Inside a battery's lid, this part joins the thumb knob, two return springs and the latch strip, so that they move as one. 120 a year.

In mm, x from the middle, y to the rear, z up:

- The lid's pocket measures x = ±12.8, y = 76 to 94, z = 174 to 179.5. A trim plate closes it above.
- Stroke 4, along y. This part's own ends meet the pocket's ends at both limits. At rest it is forward.
- The strip's tang, 5 x 5, comes up through the pocket's floor at y = 86 and ends at z = 176. It takes a 2.2 mm tapping screw from above, with a head 4.2 across and 1.8 high.
- Springs 4.5 across at x = ±8 press from the wall at y = 94. At rest each is 11 long and pushes with 2 N.
- The knob's peg, 6 x 4, enters from above at y = 80, down to z = 175.5.
- Rain gets in.

The stroke fixes the length: an 18 mm pocket less 4 mm makes 14. The bar is 25 mm wide and 4.5 mm high, with 0.5 mm free above and below, so it rides on the strip and doesn't rub on lid or trim plate.

All its openings run up and down, which suits sintering it flat in PA12. It is then tumbled.

Two slots, open to the rear and 5.1 mm wide, house the springs. They are 7 mm deep, so each spring keeps its 11 mm at rest and is guided along most of it. A shallow square pocket fits over the tang and keeps the bar from turning on its single screw. The screw's head sinks below the top, with 1.1 mm of nylon under it. In front, a slot 3.5 mm deep takes the knob's peg, with 0.15 mm of room on each side for glue.

CAD program (CadQuery, mm):

```python
"""Latch bar. Screwed on the latch strip's tang, clear of lid and trim plate; it carries the knob and takes the springs."""

import cadquery as cq

BOND = 0.1  # the openings for peg and tang are three times this larger than what they take: 0.15 a side
CAP_Z = 179.5
KNOB_Y = 80
PEG = 4
PEG_W = 6
PEG_DEEP = 3.5
LATCH_X, LATCH_FRONT, LATCH_REAR, LATCH_Z, LATCH_TRAVEL, LATCH_PLAY, LATCH_GAP = 12.5, 76, 90, 174, 4, 0.3, 0.5
LATCH_SPRING = dict(wire=0.4, outer=4.5, active_coils=8, free_length=16, fitted_length=11)
LATCH_SPRING_X, LATCH_WALL_Y = 8, LATCH_REAR + LATCH_TRAVEL
SLIDE_T = 5
TANG_Y = 86
TANG_Z = 176
CLEAR = {2: 2.4, 2.2: 2.6, 2.5: 2.9, 3: 3.4}


def both_sides(x, *rest):
    return [(-x, *rest), (x, *rest)]


LATCH_SCREW_Z = TANG_Z + 1.1

low, top = LATCH_Z + LATCH_GAP, CAP_Z - LATCH_GAP
springs = (
    cq.Workplane("XY", origin=(0, 0, low))
    .pushPoints(both_sides(LATCH_SPRING_X, LATCH_WALL_Y - LATCH_SPRING["fitted_length"] / 2))
    .rect(LATCH_SPRING["outer"] + 2 * LATCH_PLAY, LATCH_SPRING["fitted_length"])
    .extrude(top - low)
)
tang = (
    cq.Workplane("XY", origin=(0, TANG_Y, low))
    .rect(SLIDE_T + 3 * BOND, SLIDE_T + 3 * BOND)
    .extrude(TANG_Z - low)
)
bar = (
    cq.Workplane("XY", origin=(0, LATCH_FRONT, low))
    .box(2 * LATCH_X, LATCH_REAR - LATCH_FRONT, top - low, centered=(True, False, False))
    .cut(springs)
    .cut(tang)
    .faces(">Z")
    .workplane(origin=(0, TANG_Y, top))
    .cboreHole(CLEAR[2.2], 2 * 2.4, top - LATCH_SCREW_Z)
    .faces(">Z")
    .workplane(origin=(0, KNOB_Y, top))
    .rect(PEG_W + 3 * BOND, PEG + 3 * BOND)
    .cutBlind(-PEG_DEEP)
)

result = bar
```
